In a four-pole rotor at 1,800 rpm the copper tries to leave its poles sideways. We want a brace that sits in the gap between two neighbouring poles and holds both coils. Each gap gets two, 65 mm either side of the core's middle, which makes 8,000 a year.

Seen along the shaft, with the axis as datum, one pole points along x and the next along y. The first pole's coil ends in an insulated flat face at y 74. Its pole shoe begins at x 112 and reaches out to y 85. The second pole is the same with x and y exchanged. The core is 300 mm long.

Each coil side has 1.9 kg of copper, centred 59.5 mm from its pole's centre line. Two braces share its push. Cooling air flows along the gap and should still get through. The brace must not lead magnetic flux from pole to pole. It is fitted from the rotor's end, before the varnish.

Each coil side pushes with 1.9 × 188.5² × 0.0595 = 4.0 kN, so one brace takes 2.0 kN from each of its two coils. The pole shoes can hold that. The brace lies flat on both coils and hooks 11 mm under each shoe, so the push of one coil ends at the other pole's shoe. Over 50 mm of length the pressure there is 2,000 / (11 × 50) = 3.6 MPa, and on the coil's insulation 1.3 MPa.

The section is hollow with walls of 3 to 4 mm, so air passes through it. Its outer side runs straight from one shoe's edge to the other's. The inner corner is cut off, clear of the place where the coils meet.

Aluminium doesn't carry flux between the poles as steel would. The section is the same all along, and 8,000 pieces are 400 m a year, so it is extruded and sawn to length. The rotor's varnish bonds it in place.

The part in build123d (millimetres):

```python
"""Coil brace."""

from build123d import *

POLE_W = 90
POLE_NECK = 112
SHOE_W = 170
COIL_BUILD = 28
POLE_WRAP = 0.5
COIL_FLANK = POLE_W / 2 + POLE_WRAP + COIL_BUILD
BRACE_L = 50
BRACE_WALL = 3
X, Y, Z = Vector(1, 0, 0), Vector(0, 1, 0), Vector(0, 0, 1)
WAY = {"x": X, "y": Y, "z": Z}
CUT = Mode.SUBTRACT


def outline(points):
    """Sketch of a closed outline; a third number rounds that corner."""
    with BuildSketch() as sketch:
        Polygon(*[p[:2] for p in points], align=None)
        for p in points:
            if len(p) > 2 and p[2]:
                fillet(sketch.vertices().sort_by_distance((*p[:2], 0))[0], p[2])
    return sketch.sketch


def prism(axis, start, end, section, mode=Mode.ADD, at=(Location(),)):
    """Extrudes a section, or a pattern of it, along an axis. Its coordinates are y, z for x; x, z for y; x, y for z."""
    plane = {"x": Plane.YZ.offset(start), "y": Plane.XZ.offset(-start), "z": Plane.XY.offset(start)}[axis]
    sketch = outline(section) if isinstance(section, list) else section
    places = [place if isinstance(place, Location) else Pos(*place) for place in at]
    extrude([plane.location * place * face for place in places for face in sketch.faces()], amount=end - start, dir=WAY[axis], mode=mode)


def brace_section(inset):
    flank, shoe = COIL_FLANK + POLE_WRAP + inset, POLE_NECK - inset
    half = [(flank + 6, flank), (shoe, flank), (shoe, SHOE_W / 2 - inset / 3)]
    return half + [(y, x) for x, y in half[::-1]]


with BuildPart() as p:
    prism("z", -BRACE_L / 2, BRACE_L / 2, brace_section(0))
    prism("z", -BRACE_L / 2, BRACE_L / 2, brace_section(BRACE_WALL), CUT)

result = p.part
```
